- Seals a 16 mm shaft where it leaves the front cover of a gas-filled switch. One such shaft turns 60° with the contacts; the other turns 20° to trip the switch, and must move at a light pull.
- The shafts are carried inside, not by the cover, so a shaft may stand up to 1 mm off the centre of its hole.
- Datum: the cover's outer face and the hole's centre. The hole is 32.5 mm across. Three blind M6 threads, 9 mm deep, lie behind the cover, 25.5 mm from the centre, 120° apart, reached through the sheet.
- Bought seals: a lip seal, 16 × 26 × 7 mm, and an O-ring, 35 × 2 mm, for the face.
- Room: a pointer turns 28 mm in front of the cover, and the two shafts are 94 mm apart.
- SF6 inside at up to 0.5 bar; weather outside, −30 to +55 °C, IP65.
- 4,000 a year.

A lip seal fixed in the cover would run off-centre, leak and drag. This flange carries the seal instead, and finds the shaft before its screws are tightened. It is turned from stainless steel 304 bar, as it stays out in the rain.

- **Float:** the 30.5 mm spigot has 1 mm on every side in its hole, and the 8 mm screw holes give the M6 screws the same.
- **Seal pocket:** 26 mm across and 7 mm deep, inside the spigot. The flange's 16.5 mm bore forms the stop in front of the seal and shields it from the weather. A square edge at the pocket's mouth could shave the seal's outside as it is pressed in and let gas past, so the mouth has a lead-in 1 mm long, at 20° to the axis; 6 mm of full bore is left to hold the seal.
- **O-ring groove:** 3 mm wide and 1.5 mm deep, which squeezes the 2 mm cord by a quarter. It runs from 34 to 40 mm diameter. The cord, 35 mm inside, stays outside the cover's hole even when the gland is shifted, and inside the screws, so no gas reaches them.
- **Flange:** 68 mm across and 8 mm thick, with 4.5 mm of metal outside the screw holes.

The model, in FreeCAD:

```python
"""Shaft gland."""

import FreeCAD as App
import Part
from FreeCAD import Vector
from math import cos, radians, sin


def polar(angle, r):
    """The point r along a ray."""
    a = radians(angle)
    return r * cos(a), r * sin(a)


GLAND_D, GLAND_T, GLAND_CIRCLE = 68, 8, 25.5
GLAND_SPIGOT, GLAND_HOLE, GLAND_RING = 30.5, 8, (35, 2)  # each gland floats 1 each way, and centres on its shaft
GLAND_SCREWS = [polar(a, GLAND_CIRCLE) for a in (90, 210, 330)]
SEAL_W = 7
SEAL_LEAD = (1, 0.364)  # length and depth, 20 degrees to the axis, so that the seal isn't shaved as it is pressed in
O_RING_GROOVE = (3, 1.5)
SMALL_SHAFT_D = 16


def racetrack(bore, outside, height):
    """A ring."""
    return Part.makeCylinder(outside / 2, height).cut(Part.makeCylinder(bore / 2, height))


r, bore, seal, spigot, (width, depth) = GLAND_D / 2, SMALL_SHAFT_D / 2 + 0.25, SMALL_SHAFT_D / 2 + 5, GLAND_SPIGOT / 2, O_RING_GROOVE

gland = Part.makeCylinder(r, GLAND_T)
gland = gland.makeFillet(2, [e for e in gland.Edges if e.CenterOfMass.z > GLAND_T - 0.01])
gland = gland.fuse(Part.makeCylinder(spigot, SEAL_W, Vector(0, 0, -SEAL_W))).removeSplitter()
gland = gland.cut(Part.makeCylinder(seal, SEAL_W, Vector(0, 0, -SEAL_W)))
gland = gland.cut(Part.makeCone(seal + SEAL_LEAD[1], seal, SEAL_LEAD[0], Vector(0, 0, -SEAL_W)))
gland = gland.cut(Part.makeCylinder(bore, GLAND_T))
gland = gland.cut(racetrack(sum(GLAND_RING) - width, sum(GLAND_RING) + width, depth))
for x, y in GLAND_SCREWS:
    gland = gland.cut(Part.makeCylinder(GLAND_HOLE / 2, GLAND_T, Vector(x, y, 0)))

result = gland.removeSplitter()
Part.show(result)
```
